On a steriliser's lid, a flat cam ring turns 12° to work the lock. This part covers the cam ring, guides its rim and keeps it down. Heights are from the face on which the cam ring lies.

The cam ring is 4 mm thick with an outer radius of 215 mm, and carries an upright lever that reaches a radius of 196 mm. Six pins of the lock stand in its slots, with their tops at 4.1 mm, and slide out to a radius of 211 mm. Six guide blocks, level with the cam ring's underside, support this part between radii 195 and 227 mm. Twelve M6 screws pass through at a radius of 221 mm, in pairs 4.5° apart, one pair over each block. A cover sheet lies on top at 12 mm.

Under full steam pressure the lock pries the cam ring upward with 9 kN, spread round the ring. The lid is lifted by hand, so mass counts. No steam reaches this place. 300 a year are needed.

Since this ring rides on a hand-lifted lid and stays dry, it can be aluminium: 0.9 kg in 6061-T6 against 2.6 kg in steel. It is milled from plate.

The section spans radii 202 to 227 mm, which clears the lever by 6 mm. A rebate underneath, 215.5 mm in radius and 4.3 mm deep, houses the cam ring with 0.5 mm of play round it and 0.3 mm above, and leaves 0.2 mm above the pins. That leaves a roof of 7.7 mm.

Between two pairs of screws the ring is a beam about 214 mm long with 1.5 kN spread along it. Held at both ends, it bends with about 27 N m. At the screw holes, where it is weakest, that gives about 140 MPa, half the alloy's yield. The holes are 6.6 mm, with 2.7 mm left to the outer edge.

CAD program (OpenSCAD, mm):

```openscad
// Cap ring.

$fn = 96;

ARM_X = 118;
RING_R = 227;
DECK_Z = 754;
LINER_Z = 772;
SEGMENTS = 6;
BLOCK_T = 6;
CAM_R = 215;
CAM_T = 4;
CAP_IN = 202;
CAP_Z = DECK_Z + BLOCK_T;
BOLT_R = 221;
CAP_T = LINER_Z - CAP_Z;
CAP_REBATE = CAM_R + 0.5;
CAP_ROOF = CAM_T + 0.3;
BOLT_SKEW = asin(ARM_X / BOLT_R) - 30;

function polar(r, angle, z = 0) = [r * cos(angle), r * sin(angle), z];

// Holes that are centred on the places.
module bore(d, places, length = 30) {
    for (p = places)
        translate(p)
            cylinder(d = d, h = length, center = true);
}

// A piece revolved from (radius, z) corners.
module turned(outline) {
    rotate_extrude($fn = 360)
        polygon(outline);
}

SEGMENT_AT = [for (k = [0 : SEGMENTS - 1]) 30 + 360 / SEGMENTS * k];
LID_BOLTS = [
    for (angle = SEGMENT_AT, skew = [BOLT_SKEW, -BOLT_SKEW])
        polar(BOLT_R, angle + 30 + skew)
];

difference() {
    turned([
        [CAP_REBATE, 0],
        [RING_R, 0],
        [RING_R, CAP_T],
        [CAP_IN, CAP_T],
        [CAP_IN, CAP_ROOF],
        [CAP_REBATE, CAP_ROOF]
    ]);
    bore(6.6, LID_BOLTS);
}
```
